A 6 V motor stands on a controller board, and its steel can must never touch the board's solder pads. Please design what keeps them apart.

The can's end is a 12 mm circle with two flats 10 mm apart. From its centre, a round boss 5.0 mm across stands out 0.6 mm and enters a hole in the board. Two solder tags, 1.0 x 0.25 mm, stand 4.2 mm each side of the centre, on the line parallel to the flats, and pass through the board. The board lies parallel to the can's end, and the gap between them may be 0.2 mm at most.

The part must stay in place while the motor is handled before assembly. A blocked motor may bring it to about 80 °C. We need 200,000 a year.

With at most 0.2 mm between can and board, a film is the natural answer. I use self-adhesive PET, 0.1 mm thick. It insulates 6 V with ease, stands 80 °C, and stays on the motor until the board is fitted.

Its outline is the can's own, 12 mm with flats at 10 mm, so all but the holes is covered and no edge hangs over to catch in assembly. The centre hole is 5.4 mm, 0.2 mm clear of the boss all round. The tag holes are 1.2 mm round, which passes a 1.0 x 0.25 mm tag and leaves little bare metal beside it. Strips of 0.9 mm remain between the centre hole and the tag holes, enough to peel and place without tearing.

It is flat, with round holes only, so one die stroke cuts it from the roll.

The part in build123d (millimetres):

```python
"""Insulator. Self-adhesive film on the motor's end, which keeps the can off the board's pads."""

from build123d import *

MOTOR_D = 12
MOTOR_FLATS = 10
TAG_X = 4.2
INSULATOR_T = 0.1  # between the can and the board
BOARD_TAIL_HOLE = 5.4
TAG_HOLE = 1.2


def flatted(diameter, flats, x=0.0):
    """A circle with two flats along x."""
    with BuildSketch(mode=Mode.PRIVATE) as outline:
        with Locations((x, 0)):
            Circle(diameter / 2)
            Rectangle(diameter + 1, flats, mode=Mode.INTERSECT)
    return outline.sketch


with BuildPart() as film:
    with BuildSketch():
        add(flatted(MOTOR_D, MOTOR_FLATS))
        Circle(BOARD_TAIL_HOLE / 2, mode=Mode.SUBTRACT)
        with GridLocations(2 * TAG_X, 0, 2, 1):
            Circle(TAG_HOLE / 2, mode=Mode.SUBTRACT)
    extrude(amount=INSULATOR_T)

result = film.part
```
